In a reception robot, a 110 g lidar hangs head down through a 57 mm hole in a steel deck, and this piece carries it so that it can be lifted out upward for service without disturbing the deck. About the hole's centre, the lidar is 55 mm across, with M3 threads 6 mm deep on a 34 x 34 mm square and its cable socket in the middle of its top; the deck has M4 threads 40 mm to the left and right. A bracket nearby leaves a space of 100 x 59 mm, and the yearly need is 2,000.

The lidar can pass the deck's hole but has no flange of its own, so a plate wider than the hole has to bear on the deck. Mine is 96 x 46 mm, inside the 100 x 59 mm that the bracket leaves. Across the robot it overlaps the 57 mm hole by almost 20 mm at each end, and there two M4 screws hold it. Undo those two and the lidar comes up with its plate.

Four 3.4 mm holes on the 34 mm square take the lidar's own screws. A 17 mm hole in the middle leaves room for the cable and a bush that guards it from the edge.

The load is only 1.1 N, so strength decides nothing. The plate is 4 mm S235, which lets an M3 x 8 screw enter the lidar's thread by 4 mm without reaching its end. It is flat, cut by laser and zinc plated.

CAD program (CadQuery, mm):

```python
"""Lidar plate. The centre of the deck's hole is at x = 0, y = 71, and the plate's underside, which bears on the deck, is at z = 0."""

import cadquery as cq

plate_t = 4
clear = {3: 3.4, 4: 4.5, 5: 5.5, 6: 6.6, 8: 9}  # ISO 273 clearance holes
way_d = 17
lidar_y = 71
lidar_holes, lidar_plate, lidar_screw_x = 34, (96, 46), 40  # it lifts out on its plate

result = (
    cq.Workplane("XY", origin=(0, lidar_y, 0))
    .rect(*lidar_plate)
    .extrude(plate_t)
    .edges("|Z")
    .fillet(5)
    .faces(">Z")
    .workplane(origin=(0, lidar_y, plate_t))
    .hole(way_d)
    .rarray(lidar_holes, lidar_holes, 2, 2)
    .hole(clear[3])
    .faces(">Z")
    .workplane(origin=(0, lidar_y, plate_t))
    .pushPoints([(-lidar_screw_x, 0), (lidar_screw_x, 0)])
    .hole(clear[4])
)
```
